A sensor table floats on a carriage and would ring at about 22 Hz. Magnets on the table sweep over this plate, and the currents they induce in it must calm the ringing without contact.

- Wanted: about 28 N s/m along the sweep.
- Magnets: four, 10 x 30 mm, poles alternating, in a row 41.5 mm long that moves ±4 mm lengthwise. Their faces pass 3 mm above a flat steel yoke on which the plate lies.
- Keep at least 0.4 mm of air to the magnets, fasteners included.
- M3 fixing threads lie below the yoke, at ±20 mm along and ±11 mm across from the centre of the row.
- Free space on the yoke: 52 mm along, 33 mm across.
- Room temperature, dry. One piece a year.

Eddy-current damping grows with conductivity and thickness, so the plate is copper, and as thick as the gap allows. Of the 3 mm above the yoke it takes 2.5 and leaves 0.5 mm of air. The 28 N s/m is an estimate, to be checked by letting the table ring.

The magnets cover 41.5 + 2 x 4 = 49.5 mm in their sweep and are 30 mm wide. At 50 x 32 mm the plate stays beneath them all the way and fits the free space.

The magnets pass over the fixings too, so no head may stand proud. The four holes are countersunk for M3; a countersink takes 1.7 mm of the 2.5, so a straight edge remains below it. The screws must be non-magnetic, or they would tug at the table.

The blank is laser-cut with 3.5 mm corners. The countersinks follow in a jig.

The part in CadQuery (millimetres):

```python
"""Damper vane."""

import cadquery as cq

SIDES = (1, -1)
CLEARANCE = {2: 2.4, 2.5: 2.7, 3: 3.4, 4: 4.5, 5: 5.5, 6: 6.6}
SUNK_HEAD = 2.24


def corners(x, y):
    return [(i * x, j * y) for i in SIDES for j in SIDES]


VANE, VANE_R, VANE_SCREWS = (50, 32, 2.5), 3.5, corners(20, 11)

length, width, thickness = VANE
vane = (
    cq.Workplane("XY")
    .box(length, width, thickness, centered=(True, True, False))
    .edges("|Z")
    .fillet(VANE_R)
    .faces(">Z")
    .workplane(origin=(0, 0, thickness))
    .pushPoints(VANE_SCREWS)
    .cskHole(CLEARANCE[3], SUNK_HEAD * 3, 90)
)

result = vane
```
